- Holds a sprung glass pane in an oven door, along the top or the bottom edge.
- Datum: middle of the door's outer face; depths run inward.
- Door shell: 256 x 263 mm, 23 mm deep, 1.2 mm sheet. Its side lips leave 236 mm between them, and their ends are mitred at 45 degrees, starting 121.5 mm above and below the middle; top and bottom have none.
- Pane: 228 x 253 x 10 mm. With its rubber corner pads it measures 231.6 x 256.6 x 12 mm. It rests with the pads 21.8 mm deep and must be free to move 3.8 mm outward.
- Two springs, 12 mm in diameter, stand on the inside of the door face, 104.8 mm to each side and 117.3 mm from the middle. Each pushes the pane inward with about 8 N.
- A 2 mm clear shield lies against the inside of the face and must be held there.
- M3 screws come through the face at 70 mm to each side, 117.3 mm from the middle.
- 1,200 a year.

The pane is 253 mm high, and lips all round the shell would leave only 243 mm. The top and bottom lips therefore have to be separate pieces, put in with the glass.

Each is a C-shaped channel of 1.2 mm steel DC01, laser cut, folded and powder coated. The lip overlaps the pads by 6.8 mm and stops them at 21.8 mm. Its ends are mitred to match the shell's side lips, and the gap across the mitre is 0.35 mm. The load is only two springs of 8 N and the weight of the glass, so thin sheet is enough.

The foot lies 3.2 mm deep and clamps the shield against the face. It has 4.2 mm holes for clinch nuts and 12.6 mm holes that let the springs pass through to the face.

Two ears, 20 mm wide, fold inward beside the pads. They guide the pads with 0.5 mm of clearance, as does the channel's back, so the pane can slide but not wander.

The model, in build123d:

```python
"""Retainer."""

from build123d import *

SHEET = 1.2
DOOR_W = 256
DOOR_H = 263
DOOR_T = 23
LIP = 10
PANE_W, PANE_H, PANE_T = 228, 253, 10
PAD = 22
PAD_EDGE = 1.8
PAD_FACE = 1
SHIELD_T = 2
SPRING_D = 12
SPRING_L = DOOR_T - 2 * SHEET - 2 * PAD_FACE - PANE_T
SPRING_X, SPRING_Y = PANE_W / 2 + PAD_EDGE - PAD / 2, PANE_H / 2 + PAD_EDGE - PAD / 2
SPRINGS = [(SPRING_X, SPRING_Y), (-SPRING_X, SPRING_Y), (-SPRING_X, -SPRING_Y), (SPRING_X, -SPRING_Y)]
DOOR_SCREWS = [(x, y) for y in (SPRING_Y, -SPRING_Y) for x in (-70, 70)]
CUT = Mode.SUBTRACT


def bent(corners, t=SHEET, radius=None):
    """Section of a folded sheet. The metal lies left of the corners; the inside radius is one thickness."""
    with BuildSketch() as section:
        with BuildLine():
            FilletPolyline(*corners, radius=radius or 2 * t)
            offset(amount=t, side=Side.LEFT)
        make_face()
    return section.sketch


def channel(half, web, tips, t=SHEET, radius=None):
    """Section of a U: half its outside width, and the heights of its web's outside and of its tips."""
    x = half if tips < web else -half
    return bent([(x, tips), (x, web), (-x, web), (-x, tips)], t, radius)


top, edge, foot = DOOR_H / 2 - SHEET - 0.3, DOOR_H / 2 - LIP, -SHEET - SHIELD_T
side, mitre = PANE_W / 2 + PAD_EDGE + 0.5 + SHEET, DOOR_W / 2 - LIP - 0.5
with BuildPart() as retainer:
    with BuildSketch(Plane.YZ):
        add(bent([(edge, -DOOR_T), (top, -DOOR_T), (top, foot - 4)]))
    extrude(amount=mitre + 6, both=True)
    with BuildSketch(Plane.XY.offset(-DOOR_T)):
        Polygon((mitre, edge), (mitre + 6, edge), (mitre + 6, edge + 6), align=None)
        mirror(about=Plane.YZ)
    extrude(amount=SHEET, mode=CUT)
    with BuildSketch(Plane.YZ):  # foot
        add(bent([(top, foot - 5), (top, foot), (SPRING_Y - 10, foot)]))
    extrude(amount=side - 2 * SHEET, both=True)
    with BuildSketch(Plane.XZ.offset(-SPRING_Y)):  # ears that guide the pads
        add(channel(side, foot, foot - 14))
    extrude(amount=10, both=True)
    with Locations(*SPRINGS[:2]):
        Hole(SPRING_D / 2 + 0.3, SPRING_L)
    with Locations(*DOOR_SCREWS[:2]):
        Hole(2.1)

result = retainer.part
```
